Four joints in a robot thumb need a pin of this kind, so we use 4,000 a year. Take the seat under the pin's head as datum. The pin crosses a stack 17.6 mm long of plastic shell, steel plates and bushes with 2.5 mm bores. The head sits in a pocket in the shell, 4.4 mm across and about 0.7 mm deep at its shallowest, and must not stand out of it. On the far side an M2 nut, 1.3 mm high, sits in a hexagon pocket. Its collar reaches 0.9 mm back into the stack, to 16.7 mm, and has to tighten against the pin there, so that the joint stays free. When someone leans on the thumb, the plates load the pin across with about 700 N at each side; they stand 0.1 mm apart. The bushes are greased.

The shank is 2.47 mm, a running fit in the 2.5 mm bores. At 700 N it sees 700 / 4.8 = 146 MPa in shear, and some bending between the plates on top, so I use 42CrMo4 rather than a plain free-cutting steel.

The shank ends in a shoulder at 16.7 mm, where the nut's collar lands. From there an M2 tip runs 2.35 mm, which brings it 0.15 mm through the nut. Tightening the nut loads only this short end of the pin, not the shell.

The head is 4.2 mm across and 0.6 mm high, with a slot 1 mm wide and 0.4 mm deep for a screwdriver. Where the pocket is only 0.7 mm deep, a head 1 mm high would stand out by 0.3 mm; this one lies 0.1 mm inside. The 0.2 mm left under the slot is enough, as the nut does not pull on the head. All the diameters are concentric, so the pin is turned from bar, then nickel-plated against rust.

CAD program (FreeCAD, mm):

```python
"""Long pivot pin."""

import FreeCAD as App
import Part
from FreeCAD import Vector

PIN_D, PIN_RUN, PIN_HEAD_D, PIN_HEAD_H, PIN_SLOT = 2.5, 0.03, 4.2, 0.6, (1, 0.4)
NUT_H = 1.3
NUT_COLLAR_L = 0.9
PIN_TIP = NUT_H + 0.15
PIN_THREAD_L = NUT_COLLAR_L + PIN_TIP
LONG_GRIP = 17.6
grip = LONG_GRIP

length = grip + PIN_TIP
shank_l = length - PIN_THREAD_L
head = Part.makeCylinder(PIN_HEAD_D / 2, PIN_HEAD_H)
shank = Part.makeCylinder((PIN_D - PIN_RUN) / 2, shank_l, Vector(0, 0, -shank_l))
thread = Part.makeCylinder(1, length, Vector(0, 0, -length))
pin = head.multiFuse([shank, thread]).removeSplitter()

tip_edges = [e for e in pin.Edges if abs(e.CenterOfMass.z + length) < 0.01]
pin = pin.makeChamfer(0.25, tip_edges)

slot_w, slot_depth = PIN_SLOT
slot_l = PIN_HEAD_D + 2
slot = Part.makeBox(
    slot_l, slot_w, slot_depth + 1,
    Vector(-slot_l / 2, -slot_w / 2, PIN_HEAD_H - slot_depth),
)
pin = pin.cut(slot)

result = pin
Part.show(result)
```
